The landing gear of a 50 kg spraying drone is made of 16 mm round tubes. This fitting joins two of them at right angles, at four feet and at four side-rail joints.

- One tube runs straight through. The other ends on it, with both axes in one plane.
- The through tube must neither slide nor turn, and its position has to repeat from one aircraft to the next.
- Either tube can be replaced on its own, with hand tools.
- At the feet, the fitting itself touches the ground and keeps the tube off it.
- Standing load is 123 N per foot. Landings come at up to 1 m/s with a full tank.
- Mud, stubble, herbicide and daily rinsing.

Eight go on each aircraft: 240 a year.

Welding would be light, but then a bent tube would cost the whole frame. A split clamp lets each tube come out, so the tee is milled from 6061-T6 and anodised.

Both bores are 16.05 mm. The through bore is 36 mm long, and the socket grips 28 mm of the ending tube. One 1.2 mm slit opens both. Four M3 screws in the socket's ears, in rows 18 and 32 mm from the through tube's axis, close it on the ending tube.

Friction alone would not give a repeatable position, so an M3 cross bolt passes through the through tube in a 3.1 mm hole. It pins the tube and also draws the slit shut round it. Flat seats of 10 mm leave room for a nut driver.

The body's outer radius is 11 mm. At a foot that holds the 16 mm tube 3 mm off flat ground, so the tee takes the wear.

CAD program (CadQuery, mm):

```python
"""Tee. One slit opens both bores. The ears' screws grip the socket's tube; the cross bolt grips the through tube, and pins it at its station."""

import cadquery as cq

SIDES = (1, -1)
CLEAR = {3: 3.4, 4: 4.5, 5: 5.5, 6: 6.4}
LEAD_IN = 0.5
SLIT = 1.2
PEG_HOLE = 3.1  # for an M3 screw that also clocks a tube
TUBE_D = 16
SLIP = 0.05
TEE_R, TEE_L, TEE_H, TEE_SEAT, EAR_T, TEE_BLEND = 11, 36, 38, 10, 12, 3.2
EAR_Y, EAR_ROWS = 14, (18, 32)
BOLT_SEAT, BOLT_SPOT = 10, 10  # of an M3 cross bolt's head and nut: from the tube's axis, and across, with room for a nut driver


def bore(plane, low, high):
    """A tube's bore along a plane's y, with a lead-in at its high end."""
    r = (TUBE_D + SLIP) / 2
    return (
        cq.Workplane(plane)
        .polyline([(0, low), (r, low), (r, high - LEAD_IN), (r + LEAD_IN, high), (0, high)])
        .close()
        .revolve(360, (0, 0), (0, 1))
    )


def bolt_way():
    """For a cross bolt through a fitting and the tube in it, with a seat for its head and one for its nut."""
    way = cq.Workplane("YZ").circle(PEG_HOLE / 2).extrude(2 * BOLT_SEAT, both=True)
    for s in SIDES:
        way = way.union(
            cq.Workplane("YZ").workplane(offset=s * BOLT_SEAT).circle(BOLT_SPOT / 2).extrude(s * BOLT_SEAT)
        )
    return way


def split_socket(low, high):
    """A tube socket along z, still to be bored, and slit through two ears that M3 screws draw shut."""
    base = cq.Workplane("XY").workplane(offset=low)
    return (
        base.circle(TEE_R)
        .extrude(high - low)
        .union(cq.Workplane("XY").workplane(offset=low).rect(EAR_T, TEE_L).extrude(high - low))
        .edges("|Z")
        .filter(lambda e: 1 < abs(e.Center().y) < TEE_R)
        .fillet(TEE_BLEND)
    )


def ear_screws(rows):
    return [(s * EAR_Y, z) for z in rows for s in SIDES]


body = (
    cq.Workplane("XZ")
    .moveTo(-TEE_R, 0)
    .threePointArc((0, -TEE_R), (TEE_R, 0))
    .lineTo(TEE_R, TEE_R)
    .lineTo(-TEE_R, TEE_R)
    .close()
    .extrude(TEE_L / 2, both=True)
)

screws = cq.Workplane("YZ").pushPoints(ear_screws(EAR_ROWS))

result = (
    body.union(split_socket(TEE_R, TEE_H))
    .cut(bore("XZ", TEE_SEAT, TEE_H))
    .cut(screws.circle(CLEAR[3] / 2).extrude(EAR_T / 2))
    .cut(screws.circle(3 / 2).extrude(-EAR_T / 2))
    .cut(bore("XY", -TEE_L / 2, TEE_L / 2))
    .cut(cq.Workplane("XY").box(SLIT, 2 * TEE_L, TEE_H, centered=(True, True, False)))
    .cut(bolt_way())
)
```
